A litter tool swings up and down on two pivots, one each side of a robot. Design the piece that carries one pivot pin out from the frame.

Take the outer face of the frame's aluminium side plate as zero and measure outwards. The tool's arm is 6 mm thick, with its inner face at 82 mm. Its plastic bush has a flange whose face is at 79.8 mm, and the bush ends at 89.2 mm. The pin is a bought shoulder screw: shoulder 16 mm across and 30 mm long, then 18 mm of M12 thread. The arm needs about 1 mm of play at each side.

The pin carries up to 700 N across its axis, in any direction, while the arm swings 23 degrees. It works in dust and ammonia. Make 100 a year.

The load hangs well out from the plate, so I want a stiff round post: 36 mm 6061-T6 bar, turned to 78.5 mm and welded to the side plate. With 700 N at the arm's middle, 85 mm out, the root sees 60 N m, or 13 MPa.

The M12 thread shouldn't take that bending. The outer end is therefore bored 16 mm for the first 18 mm of the shoulder, which leaves a 10 mm wall round it. The shoulder tightens on the flat bottom of this seat. The other 12 mm stand out for the arm and its 9.4 mm bush, with 1.3 mm of play at each side.

Behind the seat the thread is 22 mm deep for the screw's 18 mm. A small lead at the mouth guides the pin in, and both ends are chamfered.

The model, in CadQuery:

```python
"""Hitch boss."""

import cadquery as cq

PLATE = 8
FRAME_X = 275
BOSS_D = 36
BOSS_END = 361.5
HITCH_D = 16
HITCH_SEAT = 18

BOSS_L = BOSS_END - FRAME_X - PLATE
BOSS_TAP = HITCH_SEAT + 22

boss = (
    cq.Workplane("XY")
    .circle(BOSS_D / 2)
    .extrude(BOSS_L)
    .faces("<Z or >Z")
    .edges()
    .chamfer(1)
    .faces(">Z")
    .workplane()
    .cboreHole(12, HITCH_D, HITCH_SEAT, BOSS_TAP + 5)
    .faces(">Z")
    .edges(cq.selectors.RadiusNthSelector(0))
    .chamfer(0.5)
)

result = boss
```
